Inside a pneumatic gripper this piece turns a piston's 18 mm upright stroke into 16.2 mm of travel at each of two opposed jaws, in a channel 35 mm high whose floor and roof are to be its stops. From the centre of its underside, each jaw offers a slot on its own side of the centre plane, 11 mm deep and 64.06 mm long, leaning 42° from vertical, the rear one (+Y) to the right (+X) as it rises and the front one to the left, with their middles crossing 11 mm up; the slots' inner corners keep a 0.3 mm ledge. A rod with a 15.94 mm shoulder, a 12.97 mm pilot 3.5 mm long and a 1/2-28 thread reaching 16.5 mm below the shoulder enters from above and brings 2,185 N down or 2,047 N up. On the same axis an 8 mm guide pin stands 28.65 mm out of the channel's floor and passes through this piece into a bore in the rod. The yearly need is 400, greased, for millions of strokes.

The channel and the stroke set the height: 35 - 18 = 17 mm. Two crossed ribs stand side by side, each with parallel ramps at 42°, so one solid piece pushes and pulls both jaws.

Each ramp takes 1,092 / sin 42° = 1,630 N over about 200 mm², or 8 MPa. That suits greased hard steel: O1, milled with one rib from each side, induction hardened on the outside to 58 HRC and ground.

The width of 21.84 mm leaves 0.08 mm to each slot floor, so the sides keep the wedge from turning under the ribs' couple. Edges bevelled 0.6 mm clear the ledges in the slots, and the thin rib tips are cut to a 1.5 mm land.

A 13 mm pilot bore, 6 mm deep, centres the rod, which the thread alone would not do.

The part in CadQuery (millimetres):

```python
"""Wedge."""

from math import cos, radians, sin, tan
import cadquery as cq

STROKE = 18  # of the piston
RAMP_ANGLE = 42  # from the piston's axis
RAMP_RUN = tan(radians(RAMP_ANGLE))  # jaw travel for each mm of the piston
LEAD_IN = 0.5
ROOT_R = 0.5  # inside corners of hardened pieces
UNEF_1_2 = (12.7, 25.4 / 28, 11.8)  # 1/2-28 UNEF
CHANNEL_H = 35
SLOT_DEPTH, SIDE_PLAY = 11, 0.08  # the floors of the jaws' slots keep the wedge from turning
WEDGE_H, WEDGE_W = CHANNEL_H - STROKE, 2 * (SLOT_DEPTH - SIDE_PLAY)
RIB_L, RIB_CROSS, RIB_LAND = 64, 11, 1.5  # length along x, height at which the ribs cross, trimmed tips
RIB_RELIEF = 1  # each rib is cut free this far past the middle
RIB_EDGE = 0.6  # clears the ledges in the slot's corners
WEDGE_TIP = RIB_L / 2 + (RIB_CROSS - RIB_LAND) * RAMP_RUN
RIB_TIP = RIB_L / 2 + (WEDGE_H - RIB_CROSS - RIB_LAND) * RAMP_RUN
PILOT_D, PILOT_DEPTH = 13, 6

slope = radians(RAMP_ANGLE)
wedge = cq.Workplane("XY").box(2 * WEDGE_TIP, WEDGE_W, WEDGE_H, centered=(True, True, False))

# Each rib is left between two slanted cuts with rounded roots, and its upper tip is trimmed
cut_x = (RIB_L * cos(slope) + RIB_L) / 2
rib_cuts = (
    cq.Sketch()
    .push([(-cut_x, WEDGE_W / 2), (cut_x, WEDGE_W / 2)])
    .rect(RIB_L, WEDGE_W)
    .reset()
    .vertices()
    .fillet(ROOT_R)
    .reset()
)
for lean in (1, -1):
    across_rib = cq.Plane(
        origin=(0, -lean * RIB_RELIEF, RIB_CROSS),
        xDir=(-lean * cos(slope), 0, sin(slope)),
        normal=(-lean * sin(slope), 0, -cos(slope)),
    )
    wedge = wedge.cut(cq.Workplane(across_rib).placeSketch(rib_cuts).extrude(RIB_L, both=True))
wedge = wedge.cut(
    cq.Workplane("XY", origin=(0, 0, WEDGE_H))
    .pushPoints([(lean * (RIB_TIP + RIB_LAND), 0) for lean in (1, -1)])
    .box(2 * RIB_LAND, WEDGE_W, 4 * RIB_LAND)
)
wedge = wedge.faces("<Y or >Y").edges().chamfer(RIB_EDGE)

# Pilot bore and thread for the rod
wedge = (
    wedge.faces(">Z")
    .workplane(origin=(0, 0, WEDGE_H))
    .hole(UNEF_1_2[0])
    .faces(">Z")
    .workplane(origin=(0, 0, WEDGE_H))
    .cskHole(PILOT_D, PILOT_D + 2 * LEAD_IN, 90, PILOT_DEPTH)
)

result = wedge
```
